- Turns a pool robot's propeller jet from level to up and out through a flap in the upper shell.
- Datum: shaft axis at the end of the propeller's shroud; X outward, Z up, mm.
- Shroud: 49.4 outside, ending at X 0.
- Shell: bosses for 3.5 mm tapping screws face down at (8, ±36, 20). Its sealing face slopes down outward at 30° through X −13, Z 48.
- Flap: 38.4 wide, hinged on 3.6 pins at X −7.5, Z 47; pin ends reach Y ±29.5. The shell leaves the pins' seats open below. The flap must stop when shut and at 55° open.
- A 12 mm test finger must not reach the propeller.
- Flow 2.1 l/s; jet about 4 N.
- Hidden from the sun, in chlorinated water. 120,000 a year.

No sun reaches it, so ABS will do. It is moulded with 2.5 mm walls and one slide for the mouth. Draft thins the side walls to 1.8 mm under the pins, and the shelf behind the mouth is 3.4 mm thick.

The lower half is a bowl turned about the shaft axis, 58 mm across outside, which sweeps the jet upward. Above it the duct becomes a rounded rectangle, cut off at 30° to meet the shell. Its side walls end just under the flap's pins and keep them in their seats, so the hinge needs no parts of its own.

A short collar of 49.6 mm bore slips over the shroud and overlaps it by 3.5 mm. Two ears take the screws.

Three vanes stand along the flow at 13 mm pitch. They are 1.1 mm thick near the top, which leaves 11.9 mm between them and 6 mm out to the flap's edge. That keeps the finger out by only 0.1 mm, so moulded ducts must be tested with it. The vanes also straighten the jet, and the shut flap rests on them. Two ribs on the shelf behind the mouth catch the flap's upper edge at 55°.

The model, in CadQuery:

```python
"""Outlet duct, drawn where it sits in the robot: the brief's datum lies at X 82, Z 106."""

import math
import cadquery as cq

WALL = 3
DRAFT, LEAST_DRAFT = 1, 0.6
SCREW_HOLE = 3.9
DOME_PLAN = (159, 147, 68)
CROWN_Z = 170.5
END_FALL, SIDE_FALL, CORNER_LIFT = (57, 23), (16, 42), 34
SPINE_RISE = 5
SPINE_END = 155
CHANNEL_END, CHANNEL_HALF, CHANNEL_DEPTH = 125, 47.5, 5
FLAP_TOP_X = 71.5
FLAP_FOOT_X = 108
FLAP_WALL = 2.5
FLAP_HINGE = (5.5, -3.5)
FLAP_OPENS = 55
SEAT_DEPTH, VANES = 5.5, (-13, 0, 13)
JET_Z = 106
SHROUD_D = 49.4
DUCT_X, DUCT_HALF, DUCT_WALL, DUCT_EAR, DUCT_EAR_Z = (63.5, 82.5, 112), 29.5, 2.5, (90, 36), 123
SHELF_Z = JET_Z + 28


def tan(degrees):
    return math.tan(math.radians(degrees))


def oblong(length, width, r, z, at=(0, 0)):
    x, y = length / 2, width / 2
    wire = cq.Wire.makePolygon([(-x, -y, 0), (x, -y, 0), (x, y, 0), (-x, y, 0)], close=True)
    if r > 0:
        wire = wire.fillet2D(r, wire.Vertices())
    return wire.moved(cq.Location((*at, z)))


def pad(length, width, r, z0, z1, at=(0, 0), draft=DRAFT):
    """A rib, pad or pocket with corners of radius r: full size at z0, narrowing toward z1."""
    lean = abs(z1 - z0) * tan(draft)
    sections = [oblong(length, width, r, z0, at), oblong(length - 2 * lean, width - 2 * lean, r and r - lean, z1, at)]
    return cq.Workplane(obj=cq.Solid.makeLoft(sections, True))


def roof_z(x, y):
    u, v = (x / 160) ** 2, (y / DOME_PLAN[1]) ** 2
    return CROWN_Z - END_FALL[0] * u - END_FALL[1] * u * u - SIDE_FALL[0] * v - SIDE_FALL[1] * v * v + CORNER_LIFT * u * v * v


def spine_z(x, y):
    return roof_z(x, y) + SPINE_RISE * max(1 - (x / SPINE_END) ** 4, 0) ** 2


def channel_z(x, y):
    return spine_z(x, y) - 1 - CHANNEL_DEPTH * x * x / (x * x + 65**2)


def beneath(height, depth, x, y):
    """The point that lies a wall's depth under a surface."""
    slope_x, slope_y = height(x + 0.5, y) - height(x - 0.5, y), height(x, y + 0.5) - height(x, y - 0.5)
    return cq.Vector(x, y, height(x, y) - depth * math.hypot(1, slope_x, slope_y))


def across(height, depth, x, y0, y1):
    points = [beneath(height, depth, x, y0 + (y1 - y0) * k / 8) for k in range(9)]
    return cq.Edge.makeSpline(points, parameters=list(range(9)))


def over_channel(depth):
    """All that lies over the channel along the spine."""
    sections, end = [], CHANNEL_END - depth / 3
    for k in range(-10, 11):
        x = end * k / 10
        half = CHANNEL_HALF - 6 * (x / CHANNEL_END) ** 2 + depth * 0.45
        floor = across(channel_z, depth, x, -half, half)
        a, b = floor.positionAt(0), floor.positionAt(1)
        a_top, b_top = a + cq.Vector(0, -9, 16), b + cq.Vector(0, 9, 16)
        right = cq.Edge.makeBezier([b, b + floor.tangentAt(1) * 4, b + cq.Vector(0, 4.5, 2), b_top])
        left = cq.Edge.makeBezier([a_top, a + cq.Vector(0, -4.5, 2), a - floor.tangentAt(0) * 4, a])
        sections.append(cq.Wire.assembleEdges([left, floor, right, cq.Edge.makeLine(b_top, a_top)]))
    return cq.Workplane(obj=cq.Solid.makeLoft(sections))


FLAP_DROP = channel_z(FLAP_TOP_X, 0) - channel_z(FLAP_FOOT_X, 0)
FLAP_SLOPE = math.degrees(math.atan2(FLAP_DROP, FLAP_FOOT_X - FLAP_TOP_X))
FLAP_FRAME = cq.Location((FLAP_TOP_X, 0, channel_z(FLAP_TOP_X, 0)), (0, FLAP_SLOPE, 0))
FLAP_AXIS = (FLAP_FRAME * cq.Location((FLAP_HINGE[0], 0, FLAP_HINGE[1]))).toTuple()[0]


def over_seat():
    """All that lies over the sloping face on which an outlet duct meets the dome."""
    box = cq.Workplane().box(160, 120, 60, centered=False).translate((-60, -60, -SEAT_DEPTH))
    return cq.Workplane(obj=box.val().moved(FLAP_FRAME))


back, mouth, front = DUCT_X


def turned(points):
    """A polygon of (radius, distance out from the mouth), revolved about the propeller shaft."""
    plane = cq.Plane(origin=(mouth, 0, JET_Z), xDir=(0, 0, -1), normal=(0, -1, 0))
    return cq.Workplane(plane).polyline(points).close().revolve(360, (0, 0, 0), (0, 1, 0))


def duct_body(depth):
    """The elbow from a propeller up to its flap: its outside (depth 0) or its room."""
    middle = (back + front) / 2
    lean = 0.5 if depth else -0.5
    rows = [(JET_Z, -0.4, 22), (DUCT_EAR_Z, 0, 7), (165, lean, 7 + lean)]
    sections = [oblong(front - back + 2 * (g - depth), 2 * (DUCT_HALF + g - depth), r - depth, z, (middle, 0)) for z, g, r in rows]

    # The bowl: half of the lowest section, turned under the propeller shaft
    _, g, r = rows[0]
    x, y, r = (front - back) / 2 + g - depth, DUCT_HALF + g - depth, r - depth
    bowl = (
        cq.Workplane(origin=(middle, 0, JET_Z))
        .moveTo(-x, 0)
        .lineTo(-x, y - r)
        .tangentArcPoint((-x + r, y), relative=False)
        .lineTo(x - r, y)
        .tangentArcPoint((x, y - r), relative=False)
        .lineTo(x, 0)
        .close()
        .revolve(180, (0, 0, 0), (-1, 0, 0))
    )

    shelf_z = SHELF_Z + depth * 1.08
    under_shelf = (
        cq.Workplane("XZ")
        .polyline([(mouth + depth * 1.35, 60), (mouth + depth, shelf_z), (mouth + depth - 30, shelf_z + 12), (mouth - 30, 60)])
        .close()
        .extrude(50, both=True)
    )
    return cq.Workplane(obj=cq.Solid.makeLoft(sections, True)).union(bowl).cut(under_shelf)


duct = duct_body(0)
for s in (-1, 1):
    duct = duct.union(pad(11, 13, 4, DUCT_EAR_Z, DUCT_EAR_Z + WALL, (DUCT_EAR[0], s * (DUCT_EAR[1] - 2))))
duct = duct.union(
    turned([(SHROUD_D / 2 + 0.1, 0), (SHROUD_D / 2 + 2.2, 0), (SHROUD_D / 2 + 2.1, -4), (SHROUD_D / 2 + 0.8, -4), (SHROUD_D / 2 + 0.2, -3)])
)
duct = duct.cut(duct_body(DUCT_WALL))

# Vanes straighten the jet and keep fingers from the propeller; the flap shuts on them
vanes = [pad(front - mouth, 1.1, 0, 148, JET_Z - DUCT_HALF, ((front + mouth) / 2 + 1.5, y), -LEAST_DRAFT) for y in VANES]
# Two ribs stop the open flap by its upper edge
opened = over_channel(FLAP_WALL + 0.02).rotate(FLAP_AXIS, (FLAP_AXIS[0], 1, FLAP_AXIS[2]), -FLAP_OPENS)
stops = [pad(10, 2.4, 0, 160, SHELF_Z, (back + 7, y), -LEAST_DRAFT).cut(opened) for y in (VANES[0], VANES[-1])]
rib_room = duct_body(DUCT_WALL / 2)
for rib in vanes + stops:
    duct = duct.union(rib.intersect(rib_room))

duct = duct.cut(over_seat())

bore_r, bore_end = (SHROUD_D - 4.2) / 2, DUCT_WALL + 0.8
duct = duct.cut(turned([(0, -1), (bore_r, -1), (bore_r - (bore_end + 1) * tan(LEAST_DRAFT), bore_end), (0, bore_end)]))

screw_holes = (
    cq.Workplane(origin=(0, 0, DUCT_EAR_Z))
    .pushPoints([(DUCT_EAR[0], s * DUCT_EAR[1]) for s in (-1, 1)])
    .circle(SCREW_HOLE / 2)
    .extrude(WALL)
)
duct = duct.cut(screw_holes)

result = duct
```
